Three copper wires in a connector must share 24 A at 85 °C through one conductor. Datum: x from the middle, y back from the entry face, z up from the underside, in mm.

The wires run along y at x = 0 and ±4.8, z = 5.3, up to 2.3 thick. They should stop between y = 13.5 and 14.4. A sprung edge presses each one upward at y = 10.3 to 11.3.

Each spring, 4.65 wide, rests against your front face at y = 11.6. Its hook, 2.9 wide with a 1.2 inner radius about (11.6, 1.41), passes through you and catches an edge.

Your room is 14.8 wide, from z = 0.75 to 7.3 (7.5 ahead of y = 10.7), with a back wall at y = 14.45. Behind y = 12.2 the floor rises to z = 1.14. Lever feet swing past each wire, 2.6 apart. Dividers, 2.3 wide, reach forward to y = 12.25 at x = ±2.4 and ±7.2, z = 3.95 to 6.35. Side seats, 15.5 wide overall, z = 4.7 to 6.3, can take forward load from y = 11.6. A pulled wire drags you forward with about 13 N.

We need 5 million a year.

Copper carries the current; half-hard strip, 0.6 mm thick, also stands the spring's load. The piece is pierced and bent in a progressive die, tumbled and tin plated, with inner radii of 0.48 mm.

It is a channel: posts in front, a flange on top and an apron behind. Each wire passes through a window, 3.4 mm wide at the sill and 3.9 mm higher up. The spring's hook catches the sill at z = 2.45, and its wider strip rests on the posts.

A 2.4 mm lip reaches forward over each wire. It dips to a contact ridge at z = 6.5, just above the thickest wire, and flares up in front to guide the end in.

The apron's face at y = 13.8 stops the wires. Openings 2.5 mm wide let the dividers through. Above and below them, 2.6 mm² of copper is left between ports, or 9.2 A/mm² at 24 A.

Lugs 0.35 mm proud on the outer posts take the forward drag into the side seats.

The part in FreeCAD (millimetres):

```python
"""Busbar. A channel of posts, flange and apron; lips reach forward through the windows between the posts. Origin: their feet."""

import math

import FreeCAD as App
import Part
from FreeCAD import Vector

FIT = 0.05
PLAY, GAP = 0.2, 0.1  # round what moves, and round what is only put in
DEPTH, PITCH = 15.5, 4.8
WALL = 1.05
HEIGHT = 10.0
ROOM_W = 3 * PITCH + PLAY
FLOOR_END = 11.6
BACK_Y = DEPTH - WALL
PORTS = (-PITCH, 0, PITCH)
THROAT_W = 2.5
DIVIDER_W = PITCH - THROAT_W
DIVIDER_Z = (3.95, 6.35)
BAR_T, BAR_R, BAR_Z, BAR_BEVEL, FLANGE_Z = 0.6, 0.48, 0.75, 0.3, 6.65
BAR_W, BRIDGE_Y, BAR_END = ROOM_W, FLOOR_END, BACK_Y - FIT
LIP_W, SLIT, SILL_Z, PUNCH_R = 2.4, 0.5, 2.45, 0.25
SILL_W, WINDOW_W, OPENING_W = LIP_W + 2 * SLIT, 3.9, DIVIDER_W + PLAY
WINDOW = ((SILL_W / 2, SILL_Z), (SILL_W / 2, 3.6), (WINDOW_W / 2, 4.2))  # half of it; wider for a wire that is askew
APRON_W, APRON_Z = 3 * PITCH - OPENING_W, 1.15  # with the flange, 2.6 mm2 of copper between ports
LUG_W, LUG_Z = 0.35, (4.9, 6.1)  # on the outer posts; they take the forward drag into the side seats
POSTS = ((0, BAR_R, BAR_END - BRIDGE_Y - 2 * (BAR_T + BAR_R)), (90, BAR_R, FLANGE_Z - BAR_R - BAR_Z))  # with the flange
APRON = ((-90, BAR_R, FLANGE_Z - BAR_R - APRON_Z),)
LIP = ((0, BAR_R, 0.65), (6, BAR_R, 1.3), (-16, BAR_R, 1.95))  # down to the contact ridge, and up in front to guide the wire in


def both_sides(*half):
    """The corners of a symmetric outline, from those of its right half."""
    return *half, *((-u, v) for u, v in reversed(half))


def polar(at, distance, angle):
    """The point at a distance from another, in the direction of the angle."""
    return at[0] + distance * math.cos(math.radians(angle)), at[1] + distance * math.sin(math.radians(angle))


def strip(at, way, runs, thickness):
    """The outline of a bent strip from the side: out along its right edge, and back along its left."""
    moves = []
    for bend, radius, straight in runs:
        if bend:
            moves.append((bend, radius))
        moves.append((0, straight))

    at = polar(at, thickness / 2, way - 90)
    side = []
    for leg in (moves, [(-bend, size) for bend, size in reversed(moves)]):
        for bend, size in leg:
            start = at
            if bend:
                radius = size + thickness if bend > 0 else size
                middle = polar(start, 2 * radius * math.sin(math.radians(abs(bend) / 4)), way + bend / 4)
                at = polar(start, 2 * radius * math.sin(math.radians(abs(bend) / 2)), way + bend / 2)
                side.append(Part.Arc(Vector(0, *start), Vector(0, *middle), Vector(0, *at)).toShape())
                way += bend
            else:
                at = polar(start, size, way)
                side.append(Part.LineSegment(Vector(0, *start), Vector(0, *at)).toShape())
        start, at = at, polar(at, thickness, way + 90)
        side.append(Part.LineSegment(Vector(0, *start), Vector(0, *at)).toShape())
        way += 180
    return Part.Face(Part.Wire(side))


def widen(side, width):
    """The solid of an outline from the side, with half of the width to the left and half to the right."""
    return side.translated(Vector(-width / 2, 0, 0)).extrude(Vector(width, 0, 0))


def along_y(solid):
    """The edges that start out parallel to Y."""
    return [edge for edge in solid.Edges if abs(edge.tangentAt(edge.FirstParameter).y) > 0.999]


depth, high, root = BAR_END - BRIDGE_Y, FLANGE_Z - BAR_Z, BAR_T + BAR_R

bar = widen(strip((depth - root, high + BAR_T / 2), 180, POSTS, BAR_T), BAR_W)
bar = bar.makeChamfer(BAR_BEVEL, [edge for edge in along_y(bar) if edge.CenterOfMass.z < 0.001])

lugs = Part.makeBox(  # a lug on each outer post
    BAR_W + 2 * LUG_W,
    BAR_T,
    LUG_Z[1] - LUG_Z[0],
    Vector(-BAR_W / 2 - LUG_W, 0, LUG_Z[0] - BAR_Z),
)
lugs = lugs.makeFillet(PUNCH_R, along_y(lugs))
bar = bar.fuse(lugs)

# the springs hook over the sills
corners = [Vector(u, 0, v) for u, v in both_sides(*WINDOW, (WINDOW_W / 2, HEIGHT))]
window = Part.Face(Part.makePolygon(corners + corners[:1])).extrude(Vector(0, root, 0))
window = window.makeFillet(PUNCH_R, along_y(window))
# narrower than the strip is thick, so that loose busbars don't link
slit = Part.makeBox(SLIT, root, HEIGHT, Vector(-SLIT / 2, 0, -HEIGHT / 2))
window = window.fuse(slit)
for x in PORTS:
    bar = bar.cut(window.translated(Vector(x, 0, -BAR_Z)))

lip = widen(strip((root, high + BAR_T / 2), 180, LIP, BAR_T), LIP_W)
for x in PORTS:
    bar = bar.fuse(lip.translated(Vector(x, 0, 0)))

# the apron stops the wires
apron = widen(strip((depth - root, high + BAR_T / 2), 0, APRON, BAR_T), APRON_W)
bar = bar.fuse(apron)

opening = Part.makeBox(  # for the cover's dividers
    OPENING_W,
    root,
    DIVIDER_Z[1] - DIVIDER_Z[0] + GAP,
    Vector(-OPENING_W / 2, depth - root, DIVIDER_Z[0] - GAP / 2 - BAR_Z),
)
opening = opening.makeFillet(GAP, along_y(opening))
for x in (-PITCH / 2, PITCH / 2):
    bar = bar.cut(opening.translated(Vector(x, 0, 0)))

result = bar.removeSplitter()
Part.show(result)
```
